The artificial hand turns on the forearm, pushed round by the wearer's other hand through 290 degrees, and must feel smooth without rocking. Please design the bearing between the two. The hand's spigot has a journal of 17.82 mm, 22 mm long, below a flange of 35 mm. The forearm's housing has a 22 mm bore, 19.5 mm deep to a shoulder; its front face is 27 mm across and stands 1.5 mm from the flange. A spring clamps flange and housing together with 580 N, and part of the wrist's friction should come from here. An O-ring in the journal, 5 mm from the flange, seals against your bore. A knock on a fingertip can tilt the joint with 26 N m. Dust and sweat get near it, and nobody will oil it. 60 a year.

Dry running, steady friction and a smooth bore for the O-ring point to acetal, turned with seat and bore in one chucking so that they are concentric.

The outside is 22.08 mm, a press fit in the 22 mm bore. Pressing closes the 18 mm bore by about 0.1, which leaves 0.08 mm on the journal: free to turn, with little rock. The body is 19 mm long, half a millimetre short of the housing's shoulder, so the flange always seats first.

That flange fills the 1.5 mm gap and matches the housing's 27 mm face. On its turning face the spring's 580 N rests on the ring between 19 and 27 mm, about 290 mm², or 2 MPa. The 26 N m tilt makes a couple of about 2,050 N at the two ends of the bore, some 12 MPa on average, which acetal bears. A chamfer at the bore's mouth lets the O-ring slide in uncut.

The part in build123d (millimetres):

```python
"""Wrist bush. z runs along its axis toward the hand, from 0 on the far face of the spigot's 6 mm flange; the bush's turning face lies at z = -6."""

import math
from build123d import *

WRIST_HUB = 27
WRIST_BUSH_D, WRIST_BUSH_LENGTH, WRIST_BUSH_FLANGE_T = 22, 19, 1.5
SPIGOT_D = 18
SPIGOT_FLANGE_T = 6


def outline(*corners):
    """A face through corners (x, y), or (x, y, radius) where they are rounded."""
    points, turns = [Vector(c[0], c[1]) for c in corners], []
    for k, corner in enumerate(corners):
        p = points[k]
        if len(corner) == 2:
            turns.append((p, None, p))
            continue
        a, b = (points[k - 1] - p).normalized(), (points[(k + 1) % len(points)] - p).normalized()
        half, r = math.acos(a.dot(b)) / 2, corner[2]
        turns.append((p + a * (r / math.tan(half)), p + (a + b).normalized() * (r / math.sin(half) - r), p + b * (r / math.tan(half))))
    return joined(turns)


def joined(turns):
    edges = []
    for (start, mid, end), after in zip(turns, turns[1:] + turns[:1]):
        if mid is not None:
            edges.append(Edge.make_three_point_arc(start, mid, end))
        if (after[0] - end).length > 1e-6:
            edges.append(Edge.make_line(end, after[0]))
    return Face(Wire(edges))


def turned(profile, mode=Mode.ADD):
    """Revolves corners (diameter, z) about z."""
    return revolve(Plane.XZ * outline(*[(c[0] / 2, *c[1:]) for c in profile]), Axis.Z, mode=mode)


HUB_END = -SPIGOT_FLANGE_T - WRIST_BUSH_FLANGE_T
WRIST_BUSH_END = HUB_END - WRIST_BUSH_LENGTH
WRIST_BUSH_OUTSIDE = [(WRIST_BUSH_D - 0.6, WRIST_BUSH_END), (WRIST_BUSH_D + 0.08, WRIST_BUSH_END + 1), (WRIST_BUSH_D + 0.08, HUB_END), (WRIST_HUB, HUB_END), (WRIST_HUB, -SPIGOT_FLANGE_T)]

with BuildPart() as bush:
    turned([*WRIST_BUSH_OUTSIDE, (SPIGOT_D + 1, -SPIGOT_FLANGE_T), (SPIGOT_D, -SPIGOT_FLANGE_T - 0.5), (SPIGOT_D, WRIST_BUSH_END)])

result = bush.part
```
